A spraying drone's two front arms pull upward on the corners of its frame. This beam ties those corners together ahead of the tank, and the electronics nose is bolted to it.

Measured from its middle, at mid-height:

1. Length 240.5 mm, between the inner faces of the two front corner blocks.
2. A cast lug enters each end by 19 mm and follows the beam's section. M5 screws hold it from above and below, 108.25 mm from the middle and 7 mm either side of the centreline.
3. The nose takes four M4 screws in the front face: 50 mm to each side, at mid-height and 24 mm below.
4. The nose's leads enter through a grommet for a 36 mm hole in the middle of the front face.
5. Peak thrust bends the beam upward with 192 N m.
6. Outdoor use with crop chemicals; 1,000 a year.

The bending is vertical, so height counts most. A 6061-T6 box section of 31.75 x 69.85 x 1.5 mm stands on edge, with room inside for the leads.

The 36 mm port is large, but it sits at mid-height, where bending stress is lowest, and costs only about 3% of the stiffness. The end screws cost more: two 5.5 mm holes in each of the upper and lower walls leave about 4,220 mm³. Even if the beam carried the full 192 N m there without help from the lug, it would see 46 MPa.

The wall is too thin to tap for M4, so the nose's four holes are 6 mm with a shallow countersink, for rivet nuts. Sawing and a drilling jig suffice; there is no welding to soften the alloy or pull the frame out of square. Paint protects the outside.

The model, in build123d:

```python
"""Cross beam front."""

from build123d import *

ADD = Mode.ADD
CUT = Mode.SUBTRACT
X, Y, Z = Vector(1, 0, 0), Vector(0, 1, 0), Vector(0, 0, 1)
SIDES = (1, -1)  # left, right
ALONG_Y = Plane((0, 0, 0), x_dir=Z, z_dir=Y)
CLEAR = {3: 3.4, 4: 4.5, 5: 5.5, 6: 6.6, 8: 9.0}
BEAM_W, BEAM_H, BEAM_WALL = 31.75, 69.85, 1.5
BEAM_OUT = 152
BEAM_IN = BEAM_OUT - BEAM_W
CROSS_SCREW_X = BEAM_IN - 12
CROSS_SCREW_Y = 7
CROSS_PORT, RIVET_NUT_D, RIVET_NUT_HEAD = 36, 6, 7
TRAY_SCREWS = [(x, z) for x in (-50, 50) for z in (-24, 0)]
HOLDER_SCREWS = [(x, z) for x in (-89, -73, 73, 89) for z in (-20, 20)]


def outline(points, r=0):
    """A closed outline; a point's third number, or r, rounds that corner."""
    with BuildSketch(mode=Mode.PRIVATE) as sketch:
        area = sum(a[0] * b[1] - a[1] * b[0] for a, b in zip(points, [*points[1:], points[0]]))
        Polygon(*[p[:2] for p in (points if area > 0 else points[::-1])], align=None)
        for p in points:
            if radius := (p[2] if len(p) > 2 else r):
                fillet(sketch.vertices().sort_by_distance((p[0], p[1], 0))[0], radius)
    return sketch.sketch


def prism(plane, points, start, end, mode=ADD, r=0):
    """Extrudes an outline (or a sketch) along the plane's normal."""
    section = outline(points, r) if isinstance(points, list) else points
    return extrude(plane.offset(start) * section, end - start, dir=plane.z_dir, mode=mode)


def rect(u0, u1, v0, v1):
    return [(u0, v0), (u1, v0), (u1, v1), (u0, v1)]


def turned(points, mode=ADD, plane=Plane.XY):
    """Revolves a profile of (radius, height) about the plane's normal."""
    return revolve(Plane(plane.origin, x_dir=plane.x_dir, z_dir=-plane.y_dir) * outline(points), Axis(plane.origin, plane.z_dir), mode=mode)


def rod(at, way, d, long, mode=ADD):
    return turned(rect(0, d / 2, 0, long), mode, Plane(Vector(at), z_dir=way))


def bore(at, way, d, long):
    return rod(at, way, d, long, CUT)


def drill(holes):
    """Each hole is its place, way, diameter and depth."""
    for hole in holes:
        bore(*hole)


def inset(points, by):
    """An anticlockwise outline with each side moved inward."""
    moved = []
    for a, p, b in zip([points[-1], *points[:-1]], points, [*points[1:], points[0]]):
        m, n = (Z.cross(Vector(*v) - Vector(*u)).normalized() for u, v in ((a, p), (p, b)))
        q = Vector(*p) + (m + n) * (by / (1 + m.dot(n)))
        moved.append((q.X, q.Y))
    return moved


def cross_beam_holes():
    """The beam lies along y, and its face away from the tank is +x."""
    return [((s * CROSS_SCREW_Y, e * CROSS_SCREW_X, u * BEAM_H / 2), Z * -u, CLEAR[5], 4) for s in SIDES for e in SIDES for u in SIDES] + [((BEAM_W / 2, 0, 0), -X, CROSS_PORT, 4)]


def cross_beam_nuts(rear):
    return [((BEAM_W / 2, y, z), X) for y, z in (HOLDER_SCREWS if rear else TRAY_SCREWS)]


def rivet_holes(nuts):
    for at, out in nuts:
        turned([(0, 0), (RIVET_NUT_HEAD / 2, 0), (RIVET_NUT_D / 2, -0.5), (RIVET_NUT_D / 2, -4), (0, -4)], CUT, Plane(Vector(at), z_dir=out))


rear = 0
half = BEAM_IN
holes = cross_beam_holes()
nuts = cross_beam_nuts(rear)

with BuildPart() as beam:
    prism(ALONG_Y, rect(-BEAM_H / 2, BEAM_H / 2, -BEAM_W / 2, BEAM_W / 2), -half, half, r=BEAM_WALL + 0.2)
    prism(ALONG_Y, inset(rect(-BEAM_H / 2, BEAM_H / 2, -BEAM_W / 2, BEAM_W / 2), BEAM_WALL), -half, half, CUT, r=0.2)
    drill(holes)
    rivet_holes(nuts)

result = beam.part
```
